This slider moves a syringe's plunger over 45 mm, with 6 N and 11 N at peak, in both directions. Positions are from the plunger's axis and the lower stop; the upper stop is 81 mm higher. The plunger's button is 3 mm across and stands from 2.3 to 11.3 mm; users must be able to free it by hand. A 2.98 mm steel rod, 7 mm to the left, guides the slider, and a 2 mm rib, 15 mm behind that rod, keeps it from turning. A belt of 2 mm pitch, 6 mm wide, runs upright 6.5 to 7.9 mm behind the plunger, teeth to the rear. It all runs dry, near solvents. Quantity: 4,000 a year.

Running dry on steel points to acetal, and the shape to a moulding. The carrier is 36 mm high, which uses up the 81 mm less the 45 mm stroke, so its own ends are the stops.

The rod's bore is 15 mm long and reamed to 3.05 mm. Belt and plunger pull about 7 mm apart, so at 11 N the bore's ends carry 11 x 7/15 = 5 N, and it won't bind. A 2.15 mm fork on the rib stops rotation.

The button enters a 3.25 mm blind hole. Its roof pushes the plunger down, and a thumb screw in an M3 brass insert grips the button from the front for the way up.

An anvil with five moulded ribs meshes with the belt's teeth, so the drive doesn't rely on friction. Two screw holes beside the belt take a plate that keeps it in the ribs. The ribs need one slide in the mould.

CAD program (build123d, mm):

```python
"""Plunger carrier."""

import math
from types import SimpleNamespace as Sizes
from build123d import *

PRESS_INSERT = 0.05
PILOT_22 = 1.8
NEEDLE_X, NEEDLE_Y = 26, 28
GUIDE_Y = 49  # middle of the plate that carries the fork's rib
PLUNGER_BELT_Y = 40
PLUNGER_MOTOR_Z = 310
PLUNGER_IDLER_Z = 178
CARRIER_ROD_X = 19
FLANGE_Z, FLANGE = 189.5, (14, 8, 2)
BUTTON = (3, 8.5, 17.5)
PLATE_T = 3
PLATE_Y = GUIDE_Y - PLATE_T / 2
CARRIER_LUG_T = 4.2
TRACK_RIB = (2, 4.5)
CARRIER_Z = FLANGE_Z + FLANGE[2] + CARRIER_LUG_T
CARRIER_H, CARRIER_LOOP_H, CARRIER_LOOP_D, CARRIER_BOSS_D, CARRIER_WEB, CARRIER_POST = 36, 15, 7.6, 5.8, 3.2, 5
CARRIER_ROD_D = 3
THUMB_Z = 8
THUMB_BOSS_Y = 22
GRIP_Z = 26
GRIP_PITCH = 8
THUMB_INSERT = (4, 4)
ANVIL_X = 2.5
PLUNGER_MOTOR = Sizes(side=28, length=32, pitch=23, hole=2.5, deep=2.5, front=6, rear=8, corner=1.5, room=0, pilot=(22, 2), shaft=5, reach=20)
BELT_PITCH, BELT_BACK, BELT_LAND, BELT_TOOTH = 2, 0.38, 0.25, ((0.22, 0.7), (0.48, 0.47), (0.68, 0))
BELT_GAP = ((-0.28, 0), (0.28, 0), (0.76, 1.2), (-0.76, 1.2))  # a rib between two teeth: along the belt, from its land
PLUNGER_DRIVE = Sizes(teeth=16, width=6, span=PLUNGER_MOTOR_Z - PLUNGER_IDLER_Z, flange=(13, 1), idler_flange=0.5, hub=(13, 6), bore=PLUNGER_MOTOR.shaft, axle=3, sleeve=(5, 8.5))
ADD = Mode.ADD
CUT = Mode.SUBTRACT
FAR = 100  # past any face


def level(z):
    """Plan (x, y); pads rise."""
    return Plane.XY.offset(z)


def front(y):
    """Front view (x, z); pads come forward."""
    return Plane.XZ.offset(-y)


def side(x):
    """Side view (y, z); pads go to the right."""
    return Plane.YZ.offset(x)


def outline(plane, points, inset=0.0, radius=0.0):
    with BuildSketch(plane) as sketch:
        turn = sum(a[0] * b[1] - a[1] * b[0] for a, b in zip(points, [*points[1:], points[0]]))
        Polygon(*(points if turn > 0 else points[::-1]), align=None)
        if inset:
            offset(amount=-inset, kind=Kind.INTERSECTION)
        if radius:
            fillet(sketch.vertices(), radius)
    return sketch.sketch


def rect(plane, u0, u1, v0, v1, radius=0.0):
    return outline(plane, [(u0, v0), (u1, v0), (u1, v1), (u0, v1)], radius=radius)


def discs(plane, d, *places):
    with BuildSketch(plane) as sketch:
        with Locations(*(places or [(0, 0)])):
            Circle(d / 2)
    return sketch.sketch


def slots(plane, long, wide, *places):
    """Slots that lie along the plane's second axis."""
    with BuildSketch(plane) as sketch:
        with Locations(*places):
            SlotOverall(long, wide, rotation=90)
    return sketch.sketch


def pad(sketch, amount, slope=0.0, mode=ADD):
    """Extrudes a sketch; its sides lean in by slope degrees."""
    solids = []
    for face in sketch.faces():
        way = face.normal_at() * math.copysign(1, amount)
        solid = Solid.extrude(face, way * abs(amount))
        if slope:
            solid = solid.draft([f for f in solid.faces() if abs(f.normal_at().dot(way)) < 1e-6], Plane(face.center(), z_dir=way), slope)
        solids.append(solid)
    add(solids, mode=mode)


def around(middle, size):
    return middle - size / 2, middle + size / 2


def pitch_radius(drive):
    return drive.teeth * BELT_PITCH / (2 * math.pi)


def belt_faces(drive):
    """From the pulley's axis to the tips of the belt's teeth and to its back."""
    return pitch_radius(drive) - BELT_LAND - BELT_TOOTH[0][1], pitch_radius(drive) + BELT_BACK


def belt_ribs(x, wide, count, place):
    """Ribs that mesh with a straight belt; place turns (along the belt, from its land) into (y, z)."""
    for k in range(count):
        pad(outline(side(x), [place((k - count // 2) * BELT_PITCH + u, h) for u, h in BELT_GAP]), wide)


ANVIL_Y, GRIP_Y = (PLUNGER_BELT_Y - r for r in belt_faces(PLUNGER_DRIVE))
GRIP_SCREWS = [(CARRIER_ROD_X - NEEDLE_X, z) for z in around(GRIP_Z, GRIP_PITCH)]


def carrier_moulding():
    """Runs on its rod, with a fork on the carriage's rib. The loop takes the plunger's button, on the origin."""
    x, anvil = CARRIER_ROD_X - NEEDLE_X, ANVIL_Y - NEEDLE_Y
    fork = (PLATE_Y - TRACK_RIB[1] - NEEDLE_Y - 0.4, PLATE_Y - NEEDLE_Y - 0.6)
    with BuildPart() as carrier:
        pad(discs(level(0), CARRIER_BOSS_D, (x, 0)), CARRIER_LOOP_H, 0.5)
        pad(discs(level(0), CARRIER_LOOP_D), CARRIER_LOOP_H, 0.5)
        pad(rect(level(0), x, 0, -1.4, 1.4), CARRIER_LOOP_H, 0.5)
        pad(rect(level(0), *around(0, CARRIER_LOOP_D - 0.2), THUMB_BOSS_Y - NEEDLE_Y, 0), CARRIER_LOOP_H - 2, 0.5)
        pad(rect(level(0), *around(x, CARRIER_WEB), 0, anvil + 1), CARRIER_LOOP_H, 0.5)
        pad(rect(level(0), *around(x, CARRIER_POST), GRIP_Y - NEEDLE_Y - 0.1, fork[0]), CARRIER_H, 0.5)
        pad(rect(level(0), x, ANVIL_X, anvil, anvil + 3), CARRIER_H, 0.5)
        middle = PLUNGER_IDLER_Z + BELT_PITCH * round((CARRIER_Z + GRIP_Z - PLUNGER_IDLER_Z) / BELT_PITCH) - CARRIER_Z
        belt_ribs(x, ANVIL_X - 0.4 - x, 5, lambda along, depth: (anvil - BELT_TOOTH[0][1] + depth, middle + along))
        pad(rect(level(0), *around(x, CARRIER_BOSS_D), fork[0] - 2, fork[1]), CARRIER_LOOP_H, 0.5)
        pad(rect(level(0), *around(x, TRACK_RIB[0] + 0.15), fork[0], FAR), CARRIER_LOOP_H, -0.5, CUT)
        pad(discs(level(0), CARRIER_ROD_D - 0.1, (x, 0)), CARRIER_LOOP_H, 0.5, CUT)
        pad(discs(level(0), BUTTON[0] + 0.25), FLANGE_Z + BUTTON[2] - CARRIER_Z, 0.5, CUT)
        pad(slots(level(0), 5.5, 2, (x, anvil + 3)), CARRIER_LOOP_H - 1, 1, CUT)
    return carrier.part


with BuildPart() as carrier:
    add(carrier_moulding())
    pad(discs(level(0), CARRIER_ROD_D + 0.05, (CARRIER_ROD_X - NEEDLE_X, 0)), CARRIER_LOOP_H, mode=CUT)
    pad(discs(front(-1), THUMB_INSERT[0] - PRESS_INSERT, (0, THUMB_Z)), 10, mode=CUT)
    pad(discs(front(GRIP_Y - NEEDLE_Y - 1), PILOT_22, *GRIP_SCREWS), -10, mode=CUT)

result = carrier.part
```
